Our robot stands on a welded steel pedestal, and this is the piece that carries it there. All positions are from the pedestal's centre.

Below is a square frame of box sections, 160 mm wide and centred 470 mm out on all four sides, so it runs from 390 to 550 mm; its outer corners are rounded to 20 mm. The frame's corners are the pedestal's four upright legs, of the same section with 10 mm walls; their open ends lie flush with its top. Above, four steel pads, 296 mm square with 12 mm corners, are centred at ±344 mm both ways. The robot's bolts enter them at 372 and 275 mm. All of it is welded together and painted.

In a crash the robot tilts with about 35 kN m, which puts some 40 kN on one pad. The robot's base is open underneath, and fitters need at least 500 mm of clear opening to reach its cables. 400 a year.

The pads' bolts lie inside the frame, so something has to carry their load out to the box sections. A single S235 plate does it for all four pads and also ties the frame square.

The centre of a pad's two bolts is about 66 mm inside the frame's edge, in both directions. With 40 kN shared between two sides, each takes 20 kN x 66 mm = 1.3 kN m. A 25.4 mm plate, counted over one pad's width, sees about 42 MPa.

At 1,020 mm square the plate covers 120 mm of each box section and leaves a 40 mm ledge, 20 mm of it flat, for the outer fillet weld. At the four corners the plate's edge crosses the legs' open ends, which give it nothing to weld to and leave a gap 30 mm wide that lets water in. So the legs' designer is asked for a cap in each leg before the plate goes on: 10 mm steel, 139 mm square with 10 mm corners, its upper edge bevelled 5 mm for the weld, let in flush, welded all round and ground level. The plate's outer weld runs on across the caps. The round opening is 540 mm, which stops 12 mm short of the pads' inner corners. At 560 mm only about 2 mm would be left there, too little for the fillet weld round the pads, which would melt the edge away. The 540 mm still give room for two arms and take out 46 kg. Plasma cuts outline and opening in one go; neither needs machining.

The model, in FreeCAD, is of the plate alone; the caps belong to the legs:

```python
"""Pedestal top."""

import FreeCAD as App
import Part
from FreeCAD import Vector

TOP_PLATE = (1020, 25.4, 540)  # side, thickness, hole; the hole leaves 12 mm for the weld at the pads' inner corners


def square_plate(side, t, corner):
    plate = Part.makeBox(side, side, t, Vector(-side / 2, -side / 2, 0))
    uprights = [
        e
        for e in plate.Edges
        if abs(e.BoundBox.ZLength - t) < 0.01 and e.BoundBox.XLength < 0.01 and e.BoundBox.YLength < 0.01
    ]
    return plate.makeFillet(corner, uprights)


def top_plate():
    side, t, hole = TOP_PLATE
    return square_plate(side, t, 12).cut(Part.makeCylinder(hole / 2, t + 2, Vector(0, 0, -1)))


result = top_plate()
Part.show(result)
```
